- Job: keep a cloth leaf of a stage palm in its curl for years under warm lamps.
- The leaf is 1 mm thick. From the end of its straight stem it bends down through 120° at a radius of 36 mm, measured to mid-thickness.
- It is 26 mm wide at most and runs out to a tip 2 mm wide.
- The rib is glued along the middle of the outer, convex face, starting where the curl starts.
- Load: the leaf's own weight, a gram or so.
- It is seen from half a metre, behind glass.
- Six per cabinet, 360 a year.

Florist's wire is made for this: soft steel that keeps the bend it is given and takes paint. It is sold round, so 1.2 mm wire is first rolled down to 0.8 mm, which spreads it to about 1.5 mm. Then it only has to be cut and curved.

A flat section, 1.5 × 0.8 mm, gives the glue a face to hold and lies still on the cloth, where a round wire would touch along a line and could roll. Painted yellow-green, it passes for the leaf's midrib.

The inner face must match the leaf's outer one, at 36 + 0.5 = 36.5 mm, so the wire's middle is bent to 36.9 mm.

It follows the curl for 108° of the 120°, which takes about 70 mm of wire. The last 7.5 mm of the leaf stay bare, because a 1.5 mm rib would all but fill the 2 mm tip.

The model, in FreeCAD:

```python
"""Small leaf rib."""

import FreeCAD as App
import Part
from FreeCAD import Vector

Y = Vector(0, 1, 0)
LEAF_T = 1
LEAF_STEM = (6, 14)
RIB_W, RIB_T, RIB_SWEEP = 1.5, 0.8, 108
SMALL_LEAF = (36, 26)


def rib_radius(curl):
    return curl + (LEAF_T + RIB_T) / 2


curl = SMALL_LEAF[0]

r = rib_radius(curl)
x = LEAF_STEM[1]
z0 = r - curl - RIB_T / 2
z1 = r - curl + RIB_T / 2
profile = Part.Face(Part.makePolygon([
    Vector(x, -RIB_W / 2, z0),
    Vector(x, RIB_W / 2, z0),
    Vector(x, RIB_W / 2, z1),
    Vector(x, -RIB_W / 2, z1),
    Vector(x, -RIB_W / 2, z0),
]))
wire_ = profile.revolve(Vector(x, 0, -curl), Y, RIB_SWEEP)

result = wire_
Part.show(result)
```
